The back half of a penguin-shaped robot's body is a painted cover that carries no frame loads, 60 a year. It runs from an oval collar 348 mm wide, 181 mm above the floor, to a neck rim 178 mm across at 1,250 mm, and meets the front half in the middle plane. From the floor and the centre line it must let in:
- a service door, 220 × 330 mm, at 725 mm;
- a stop button's seat, 50 mm across, at 1,085 mm;
- a switch panel, 130 × 46 mm, at 385 mm;
- loudspeakers 62 mm each side at 975 mm;
- 16 mm range sensors 120 mm each side at 340 mm, and an 11 mm receiver at 320 mm.

Flipper hubs, 46 mm thick, turn in the seam at 1,085 mm, rising outward at 20 degrees. Screws reach the frame at ±125 mm, 465 mm up, and ±55 mm, 1,146 mm up.

A skin over a metre high, 60 times a year, suits vacuum forming: the tool is cheap and one sheet makes the whole half. I form 6 mm ABS, which draws down to about 3.8 mm.

The shell has to pull straight back off its tool, so its sides close in by 3 degrees from the seam. No undercut is allowed, and everything that needs a boss or a flange is bonded inside later.

All openings are cut after forming. The router leaves 1 mm round the door and 0.5 mm round the stop seat and the switch panel. A jig drills the sensor holes square to the curved skin, so the sensors sit flush. Each loudspeaker gets 19 holes of 5 mm. The flipper hubs pass 50 mm holes, half in each shell, with 2 mm to spare. The screw heads go in through 10 mm holes.

The part in FreeCAD (millimetres):

```python
"""Rear shell."""

import math
import FreeCAD as App
import Part
from FreeCAD import Vector


def sin(degrees):
    return math.sin(math.radians(degrees))


def cos(degrees):
    return math.cos(math.radians(degrees))


def tan(degrees):
    return math.tan(math.radians(degrees))


def pair(x, *rest):
    """A point and its mirror image across the centre plane."""
    return [(x, *rest), (-x, *rest)]


BODY = [(181, 174, 162, 162, 2.0), (225, 199, 181, 178, 2.25), (280, 225, 198, 192, 2.55), (380, 259, 217, 210, 2.7),
        (500, 279, 230, 222, 2.75), (620, 283, 235, 226, 2.8), (750, 277, 235, 224, 2.95), (880, 265, 229, 214, 3.2),
        (1000, 244, 216, 197, 3.5), (1100, 213, 196, 173, 3.5), (1165, 178, 165, 148, 2.9), (1205, 144, 134, 125, 2.4),
        (1232, 114, 109, 105, 2.15), (1250, 89, 89, 89, 2.0)]
BODY_LOW, BODY_TOP = BODY[0][0], BODY[-1][0]
SHELL_WALL = 3.8
SHELL_DRAFT = 3
SEAM = 0.5  # half the gap between front and rear shell
SONAR_D = 16
EMITTER_D = 11
REAR_SONARS, DOCK_EYE_Z = pair(120, 340), 320
SHOULDER_HOLE = 50  # under the flippers
DOOR, DOOR_Z = (220, 330, 14), 725  # service door
STOP_Z, STOP_SEAT_D = 1085, 50
SPEAKER_X, SPEAKER_Z, GRILLE_D, GRILLE_PITCH = 62, 975, 5, 9
INLET, INLET_Z = (130, 46, 10), 385  # main switch, charging socket and brake release
REAR_BOSSES = {"lower": (125, 465), "upper": (55, 1146)}  # x each side, z
BOSS_BORE = 10
SHOULDER_AT, SHOULDER_RISE = (222, 0, 1085), 20
SHOULDERS = [(Vector(s * SHOULDER_AT[0], SHOULDER_AT[1], SHOULDER_AT[2]),
              Vector(s * cos(SHOULDER_RISE), 0, sin(SHOULDER_RISE))) for s in (1, -1)]


def between(rows, z):
    """The sizes at height z, on a smooth curve through the rows."""
    k = max(0, min(sum(r[0] <= z for r in rows) - 1, len(rows) - 2))

    def rate(j, i):
        return (rows[j + 1][i] - rows[j][i]) / (rows[j + 1][0] - rows[j][0])

    def slope(j, i):
        if j in (0, len(rows) - 1):
            near, far = (0, 1) if j == 0 else (j - 1, j - 2)
            return rate(near, i) + (rate(near, i) - rate(far, i)) / 3
        below, above = rows[j][0] - rows[j - 1][0], rows[j + 1][0] - rows[j][0]
        return (rate(j - 1, i) * above + rate(j, i) * below) / (below + above)

    h = rows[k + 1][0] - rows[k][0]
    t = (z - rows[k][0]) / h
    return [(1 + 2 * t) * (1 - t) ** 2 * rows[k][i] + t * (1 - t) ** 2 * h * slope(k, i)
            + t * t * (3 - 2 * t) * rows[k + 1][i] + t * t * (t - 1) * h * slope(k + 1, i) for i in range(1, len(rows[0]))]


def full_ellipse(angle, n):
    """A point on the unit outline of fullness n."""
    r = (abs(cos(angle)) ** n + abs(sin(angle)) ** n) ** (-1 / n)
    return r * cos(angle), r * sin(angle)


def normal(surface, z, t):
    return (surface(z, t + 0.05) - surface(z, t - 0.05)).cross(surface(z + 0.05, t) - surface(z - 0.05, t)).normalize()


def under(surface, z, t, depth):
    """The point at height z that lies this deep under a surface."""
    foot = z
    for _ in range(4 if depth else 0):
        foot = z + depth * normal(surface, foot, t).z
    p = surface(foot, t) - normal(surface, foot, t) * depth
    return Vector(p.x, p.y, z)


def spline(points):
    curve = Part.BSplineCurve()
    curve.interpolate(Points=points, Parameters=[float(k) for k in range(len(points))])
    return curve.toShape()


def heights(low, high, count):
    """Loft stations, closer together toward both ends."""
    return [low + (high - low) * (0.4 * k / count + 0.3 * (1 - cos(180 * k / count))) for k in range(count + 1)]


def body_surface(z, angle):
    half, _, back, n = between(BODY, z)
    u, v = full_ellipse(angle, n)
    reach = back * v
    return Vector((half - tan(SHELL_DRAFT) * reach) * u, reach + SEAM, z)


def on_body(x, z):
    """The point on the shell's skin at x and z, and the normal there, which points outward."""
    low, high = 0, 180
    for _ in range(30):
        angle = (low + high) / 2
        low, high = (angle, high) if body_surface(z, angle).x > x else (low, angle)
    return body_surface(z, angle), normal(body_surface, z, angle)


def body_arc(z, depth):
    points = [under(body_surface, z, angle, depth) for angle in range(0, 181, 10)]
    for end in (0, -1):
        points[end] = Vector(points[end].x, SEAM, z)
    return spline(points)


def body_layer(outer, inner, low=BODY_LOW, high=BODY_TOP, count=30):
    """The layer between two depths under the shell's skin."""
    sections = []
    for z in heights(low, high, count):
        a, b = body_arc(z, outer), body_arc(z, inner)
        a0, a1 = a.valueAt(a.FirstParameter), a.valueAt(a.LastParameter)
        b0, b1 = b.valueAt(b.FirstParameter), b.valueAt(b.LastParameter)
        sections.append(Part.Wire([a, Part.makeLine(a1, b1), b, Part.makeLine(b0, a0)]))
    return Part.makeLoft(sections, True, False, False, 8)


def rounded_opening(width, height, radius, z):
    block = Part.makeBox(width, 150, height, Vector(-width / 2, 100, z - height / 2))
    return block.makeFillet(radius, [e for e in block.Edges if e.BoundBox.YLength > 100])


def round_opening(radius, x, z):
    return Part.makeCylinder(radius, 150, Vector(x, 100, z), Vector(0, 1, 0))


def rear_openings():
    return [
        rounded_opening(DOOR[0] + 2, DOOR[1] + 2, DOOR[2] + 1, DOOR_Z),
        round_opening(STOP_SEAT_D / 2 + 0.5, 0, STOP_Z),
        rounded_opening(INLET[0] + 1, INLET[1] + 1, INLET[2] + 0.5, INLET_Z),
        *(round_opening(BOSS_BORE / 2, *p) for x, z in REAR_BOSSES.values() for p in pair(x, z)),
    ]


def grille_places():
    """A centre hole and two rings of holes over each speaker."""
    rings = [(ring * GRILLE_PITCH, 360 * k / max(6 * ring, 1)) for ring in range(3) for k in range(max(6 * ring, 1))]
    return [on_body(s * SPEAKER_X + r * cos(a), SPEAKER_Z + r * sin(a)) for s in (-1, 1) for r, a in rings]


def rear_drillings():
    """Place and diameter of the holes for the two rear range sensors and the dock receiver."""
    return [*((on_body(*at), SONAR_D + 0.1) for at in REAR_SONARS), (on_body(0, DOCK_EYE_Z), EMITTER_D + 0.1)]


def drill(place, diameter, length):
    """A cylinder centred on a point, along the direction given with it."""
    point, direction = place
    return Part.makeCylinder(diameter / 2, length, point - direction * (length / 2), direction)


shell = body_layer(0, SHELL_WALL)
shell = shell.cut(rear_openings())
shell = shell.cut([drill(place, GRILLE_D, 20) for place in grille_places()])
shell = shell.cut([drill(place, d, 20) for place, d in rear_drillings()])
shell = shell.cut([drill(place, SHOULDER_HOLE, 50) for place in SHOULDERS])

result = shell
Part.show(result)
```
